Frame of a one-hand ratchet tube bender, 8,000 a year, used in rain and oil. In mm, x runs forward from its tail, z up from the toothed bar's top. The bar, 10 × 12 high, slides 93 along x; pawls reach its underside between x = 143 and 191. Two 5 mm pins cross at (179, −22), for a lever 14.5 wide, and (149, −18.5), for a pawl 14.2 wide; each may push back with 4.1 kN. A 24 wide cross piece, centred at x = 295 on z = −27.5, pushes forward equally, loaded by a tube at z = 0, with an M8 screw below. The bar's 8.5 mm stop-screw head must halt at x = 124. Also: a buffer's 5 mm stem at (202.7, −20.9), 25° up forward; a 4 mm anchor at x = 232; the pawl spring's M4 screw at (130, −25.5); a 1.6 mm wire loop at (6, −15); a stop for the squeezed lever at the tail, z = −19; a 33 × 18 label on the roof at x = 167.

At 8,000 a year a pressure die casting in A380 gives the channel, bosses and nose in one shot; powder coat keeps out the rain.

The bar runs on two bridges and under two roof pads. Windows in the roof above the bridges let the two die halves form the guide between them. One broach then sizes it to 10.3 × 12.25 mm, which leaves 0.3 mm of play sideways and 0.25 in height.

Side walls are about 2.8 mm thick round the grip and reach about 6.3 mm at the pins. There 4.1 kN over two walls gives 2050 / (5 × 5.8) = 71 MPa of bearing, against a yield of about 160.

The nose has a milled cross seat with a 5.5 mm floor. A lip 4.5 mm high at its front takes the thrust. The rear wall carries none, so it stands 2.5 mm further back and has a 2.5 mm root radius where the nose bends most. The section there, the floor and two 6.5 mm rims down to z = −47, has its centroid at z = −34.4 and a second moment of 13800 mm⁴. The tube's push at z = 0 gives 4100 × 34.4 × 12.6 / 13800 = 129 MPa of bending, less 9 of pull: 120 MPa of compression at the rims' lower edge, against a yield of about 160. That is why the rims run level to the nose: if they rose to z = −44.3 at this section, the same push would give 158 MPa, right at yield.

The model, in CadQuery:

```python
"""Body."""

from math import atan2, cos, radians, sin, tan
import cadquery as cq

PLAY, FIT = 0.15, 0.05  # a side: beside the bar and the cross piece, and under the bar
WING_HOLE = 9
DRAFT, CORE_DRAFT = 1, 1.5
ROOF, DECK, SEAT_Z, LIP_Z, BASE = 5.5, -24.5, -27.5, -23, -50
WINDOWS = (119, 146), (188, 209)
SEAT_X, NOSE, LIP_CHAMFER, RIM_R = 295, 316, 1.2, 0.8
SEAT_R = 2.5  # at the root of the seat's rear wall, where the nose is bent most
PLAN = [(-10, 11.5), (140, 14.5), (203, 14.5), (277, 23.5), (330, 23.5)]  # x, half width
BELLY = [(-1, -17), (1.5, -19.5), (8, -19.5), (12, -16), (100, -16), (176, -47)]  # from here the rims run level to the nose, which needs their depth against bending
CHANNEL = [(-10, 9), (140, 12), (160, 12), (172, 8.4), (207, 8.4), (279, 17), (330, 17)]  # x, half width; thick walls carry the thrust into the nose
UNDER_ROOF, UNDER_DECK = 0.5, -28.5
CEILING = [(2.5, BASE), (4, 2.5), (104, 2.5), (106, UNDER_ROOF), (115, UNDER_ROOF), (116, -3), (148.5, -3), (149.5, UNDER_ROOF), (184.5, UNDER_ROOF), (185.5, -3), (205, -3),
           (206, UNDER_DECK), (272, UNDER_DECK), (281, -33), (312, -33), (313, BASE)]
BRIDGES, PADS, PAD_WIDTH = ((122.5, 142.5), (191.5, 209)), ((108, 117), (150, 186)), 8
BRIDGE_Z, STOP_Z, CHEEK_Z, WING_BOSS_Z, TAIL_WEB_Z, STOCK = -15, -19, -27, -38.4, -19, 0.5
LABEL_X = 167
LABEL_L = 33
LABEL_W = 18
RECESS = 1
ANCHOR_X = 232
ANCHOR_D = 4
ANCHOR_TOP = -27.5
ANCHOR_BOSS_Z = -35
BAR_W, BAR_H, BAR_L, BAR_END = 10, 12, 206, 233
FORWARD = 84
CATCH_HEAD = 8.5
CATCH_SEAT = 1.5
CATCH_X = BRIDGES[0][0] + CATCH_SEAT - CATCH_HEAD / 2 - FORWARD - BAR_END
PIN_L = 28
PIN_SEAT = 4.97
PIN_SINK = 6
LEVER_PIN, PAWL_PIN = (179, -22), (149, -18.5)
LEVER_W = 14.5
LEAN = 25
HEAD_W = 15
BUFFER_AT = -9
BUFFER_L = 14.8
BUFFER_SET = 0.3
BUFFER_D = 12
STEM_HOLE = 5
STEM_L = 3.5
LEAF_X = 130
LEAF_Z = -25.5
LEAF_TAPPED = 9
LEAF_DRILLED = 10.5
LOOP_PIN = (6, -15)
LOOP_HOLE = 2.2
LOOP_W = 25
LOOP_END = 6
CROSS_W = 24
SEAT_W = CROSS_W + 2 * PLAY
SLOT_W = BAR_W + 2 * PLAY
SLOT_Z = -BAR_H - FIT
GUIDE_H = BAR_H + 0.25


def leaned(u, w):
    """A point u along the buffer's axis, 25 degrees up forward, and w square to it, as x and z from the lever's pin."""
    c, s = cos(radians(LEAN)), sin(radians(LEAN))
    return u * c - w * s, u * s + w * c


def buffer_seat(w=0):
    """The point of the buffer's seat that lies w above its middle, as x and z."""
    dx, dz = leaned(HEAD_W / 2 + BUFFER_L - BUFFER_SET, BUFFER_AT + w)
    return LEVER_PIN[0] + dx, LEVER_PIN[1] + dz


def outline(points, radii=()):
    """A polygon with a radius, or 0, at each corner."""
    sketch = cq.Sketch().polygon([*points, points[0]])
    for point, radius in zip(points, radii):
        if radius:
            sketch = sketch.reset().vertices(cq.selectors.NearestToPointSelector((*point, 0))).fillet(radius)
    return sketch.reset()


def symmetric(half, radii):
    """An outline mirrored about the x axis."""
    return outline([(x, -y) for x, y in half] + half[::-1], radii + radii[::-1])


def inset(half, radii, by):
    """The half outline and its radii, with the flank moved inward."""
    angles = [atan2(y1 - y0, x1 - x0) for (x0, y0), (x1, y1) in zip(half, half[1:])]
    points, rounds = [], []
    for (x, y), radius, a, b in zip(half, radii, [angles[0], *angles], [*angles, angles[-1]]):
        middle, reach = (a + b) / 2, by / cos((b - a) / 2)
        points.append((x + reach * sin(middle), y - reach * cos(middle)))
        rounds.append(radius and (radius - by if a > b else radius + by))
    return points, rounds


def across(sketch, half):
    """An outline in x and z, extruded by half to either side."""
    return cq.Workplane("XZ", origin=(0, half, 0)).placeSketch(sketch).extrude(2 * half)


def border(faces):
    """The edges round a patch of faces."""
    edges = [e for f in faces for e in f.Edges()]
    return [e for e in edges if sum(e.isSame(other) for other in edges) == 1]


def flank_edges(part):
    """The edges, above the base, where the two flanks meet the faces that run across."""
    flanks = [f for f in part.faces().vals() if abs(f.normalAt().y) > 0.5]
    return [e for e in border(flanks) if e.Center().z > BASE + 1]


def drafted(x0, x1, width, tip, root, y=0, radius=1, draft=CORE_DRAFT):
    """A rib or core of the die casting that widens from z = tip to z = root."""
    def section(spread, z):
        sketch = cq.Sketch().rect(x1 - x0 + 2 * spread, width + 2 * spread).vertices().fillet(radius + spread).reset()
        return sketch.moved(cq.Location(cq.Vector((x0 + x1) / 2, y, z)))

    spread = abs(root - tip) * tan(radians(draft))
    return cq.Workplane("XY").placeSketch(section(0, tip), section(spread, root)).loft()


def drilled(d, depth, at, along):
    """A blind hole with the drill's point."""
    at, along = cq.Vector(*at), cq.Vector(*along)
    hole = cq.Workplane(obj=cq.Solid.makeCylinder(d / 2, depth, at, along))
    return hole.union(cq.Solid.makeCone(d / 2, 0, 0.3 * d, at + along * depth, along))


def under_body():
    """All that lies below the body's rim."""
    points = [(-60, BELLY[0][1]), *BELLY, (380, BELLY[-1][1]), (380, -100), (-60, -100)]
    return across(outline(points, [0, 0, 3, 4, 4, 40, 45]), 80)


def body_room():
    """The channel inside the body, open below"""
    (rear0, rear1), (front0, front1) = BRIDGES
    height, radii = 60, [0, 300, 15, 15, 60, 100, 0]
    bottom = symmetric(CHANNEL, radii)
    top = symmetric(*inset(CHANNEL, radii, height * tan(radians(CORE_DRAFT))))
    room = (
        cq.Workplane("XY", origin=(0, 0, BASE))
        .placeSketch(bottom, top.moved(cq.Location(cq.Vector(0, 0, height))))
        .loft()
        .intersect(across(outline(CEILING, [0, *[1.5] * 14, 0]), 30))
    )
    room = room.newObject(flank_edges(room)).fillet(1)

    ribs = [drafted(x0 - 1, x1, 15.5, BRIDGE_Z, 0) for x0, x1 in BRIDGES]
    ribs += [drafted(PAWL_PIN[0] - 5, PAWL_PIN[0] + 5, 10, CHEEK_Z, ROOF, side * (LEVER_W / 2 + 5.55)) for side in (1, -1)]  # cheeks
    ribs += [drafted(LEAF_X - 4.5, LEAF_X + 4.5, 9, LEAF_Z, BRIDGE_Z, radius=3),  # leaf spring's seat
             drafted(rear0 + 0.2, rear0 + 5.5, 30, STOP_Z, 0), drafted(rear1 - 7.5, rear1 - 4.5, 30, BRIDGE_Z, 0),  # tie the catch screw's stop to the walls
             drafted(-5, 8, 3, TAIL_WEB_Z, ROOF)]  # stops the squeeze
    for rib in ribs:
        room = room.cut(rib)

    # buffer's seat
    high, low = buffer_seat(BUFFER_D / 2 + 2), buffer_seat((UNDER_DECK - buffer_seat()[1]) / cos(radians(LEAN)))
    room = room.cut(across(outline([high, low, (front1, UNDER_DECK), (front1, high[1])]), 15))

    for x, z, d in (ANCHOR_X, ANCHOR_BOSS_Z, 9), (SEAT_X, WING_BOSS_Z, 16):
        rise = DECK - z
        room = room.cut(cq.Solid.makeCone(d / 2, d / 2 + rise * tan(radians(3)), rise, cq.Vector(x, 0, z)))
    for x, z, d, depth in (LEAF_X, LEAF_Z, 2.9, 7), (SEAT_X, WING_BOSS_Z, WING_HOLE - 0.5, SEAT_Z + STOCK - WING_BOSS_Z):  # cored leads for the drills
        room = room.union(cq.Solid.makeCone(d / 2, d / 2 - 0.04 * depth, depth, cq.Vector(x, 0, z)))
    for x0, x1 in (rear0 - 20, rear0), (rear1 - 0.5, front0):  # the bar's way under the roofs
        room = room.union(drafted(x0, x1, SLOT_W + 0.4, UNDER_ROOF, STOP_Z - 1, radius=0.2))
    for x0, x1 in PADS:
        room = room.cut(drafted(x0, x1, PAD_WIDTH, SLOT_Z + GUIDE_H - STOCK, ROOF))

    # catch screw's seat
    depth = SLOT_Z + 2 - STOP_Z
    return room.union(cq.Solid.makeCone(
        CATCH_HEAD / 2, CATCH_HEAD / 2 + depth * tan(radians(CORE_DRAFT)), depth,
        cq.Vector(BAR_END + FORWARD + CATCH_X, 0, SLOT_Z + 1), cq.Vector(0, 0, -1),
    ))


def guide_mouth():
    """A ramp at the front of the guide, so that no crest catches its edge"""
    x = BRIDGES[1][1]
    ramp = outline([(x - 3, SLOT_Z + STOCK), (x + 3, SLOT_Z - 1.5), (x + 3, ROOF), (x - 3, ROOF)])
    return across(ramp, SLOT_W).intersect(drafted(x - 2.5, x + 2.5, SLOT_W + 0.1, SLOT_Z - 2, ROOF, radius=0.5))


def nose_seat(stock=0, draft=0):
    """The seat for the cross piece, which bears on its floor and its front wall."""
    rear, front, floor = SEAT_X - SEAT_W / 2 - SEAT_R + stock, SEAT_X + SEAT_W / 2 - stock, SEAT_Z + stock
    lean = -floor * tan(radians(draft))
    return across(outline([(rear - lean, 0), (rear, floor), (front, floor), (front + lean, 0)], [0, SEAT_R - stock, 0, 0]), 30)


def body_casting():
    (rear0, rear1), (front0, front1) = WINDOWS
    lip = SEAT_X + SEAT_W / 2
    top = [(-2, BASE), (0, ROOF), (rear0, ROOF), (rear0 + 0.3, 0), (rear1 - 0.3, 0), (rear1, ROOF), (front0, ROOF), (front0 + 0.3, 0),
           (front1, 0), (front1 + 0.8, DECK), (lip - 8, DECK), (lip - 4, LIP_Z), (NOSE, LIP_Z), (NOSE + 0.6, BASE)]
    body = (
        cq.Workplane("XY", origin=(0, 0, BASE))
        .placeSketch(symmetric(PLAN, [0, 300, 60, 100, 0]))
        .extrude(60, taper=DRAFT)
        .intersect(across(outline(top, [0, 4, 3, 0.8, 0.8, 3, 3, 0.8, 2.5, 2, 2, 2, 2.2, 0]), 30))
    )
    body = body.newObject(flank_edges(body)).fillet(2)
    body = body.cut(under_body())
    belly = [f for f in body.faces().vals() if f.normalAt().z < -0.1]
    body = body.newObject(border(belly)).fillet(RIM_R)
    body = body.cut(body_room())
    for x0, x1 in BRIDGES:
        body = body.cut(drafted(x0 - 2, x1 + 2, SLOT_W - 2 * STOCK, SLOT_Z + STOCK, ROOF))
    body = body.cut(guide_mouth()).cut(nose_seat(STOCK, CORE_DRAFT))

    half = (LABEL_L + 1) / 2
    body = body.cut(drafted(LABEL_X - half, LABEL_X + half, LABEL_W + 1, ROOF - RECESS, ROOF, radius=1.5, draft=15))
    return body.cut(cq.Solid.makeCone(3.7, 4.3, 0.6, cq.Vector(ANCHOR_X, 0, DECK - 0.3)))  # shallow round recess in the deck, above the anchor


def buffer_hole():
    """Where the hole for the buffer's stem begins, and the way that it runs"""
    (x, z), (dx, dz) = buffer_seat(), leaned(1, 0)
    return (x, 0, z), (dx, 0, dz)


def pin_hole(x, z):
    """A hole across the body, countersunk at both ends."""
    sink = (PIN_SINK - PIN_SEAT) / 2
    half = [(PIN_SEAT / 2, PIN_L / 2 - sink), (PIN_SINK / 2, PIN_L / 2), (PIN_SINK / 2, PIN_L), (0, PIN_L)]
    return (
        cq.Workplane("XY", origin=(x, 0, z))
        .polyline([(r, -y) for r, y in half[::-1]] + half)
        .close()
        .revolve(360, (0, 0, 0), (0, 1, 0))
    )


body = body_casting()

# the bar's guide
body = body.cut(
    cq.Workplane("XY", origin=(BAR_END - BAR_L, 0, SLOT_Z))
    .box(BAR_L, SLOT_W, GUIDE_H, centered=(False, True, False))
)
body = body.cut(nose_seat())
body = body.cut(cq.Workplane("XY", origin=(SEAT_X, 0, BASE)).circle(WING_HOLE / 2).extrude(-BASE))
body = body.cut(
    cq.Workplane("XZ", origin=(SEAT_X + SEAT_W / 2, 30, LIP_Z))
    .polygon(4, 2 * LIP_CHAMFER)
    .extrude(60)
)
for x, z in (LEVER_PIN, PAWL_PIN):
    body = body.cut(pin_hole(x, z))
for side in (1, -1):
    body = body.cut(drilled(LOOP_HOLE, LOOP_END, (LOOP_PIN[0], side * LOOP_W / 2, LOOP_PIN[1]), (0, -side, 0)))
for d, depth in ((4, LEAF_TAPPED), (3.3, LEAF_DRILLED)):  # M4
    body = body.cut(drilled(d, depth, (LEAF_X, 0, LEAF_Z), (0, 0, 1)))
body = body.cut(drilled(STEM_HOLE, STEM_L + 0.5, *buffer_hole()))
body = body.cut(drilled(ANCHOR_D, ANCHOR_TOP - ANCHOR_BOSS_Z, (ANCHOR_X, 0, ANCHOR_BOSS_Z), (0, 0, 1)))

result = body
```
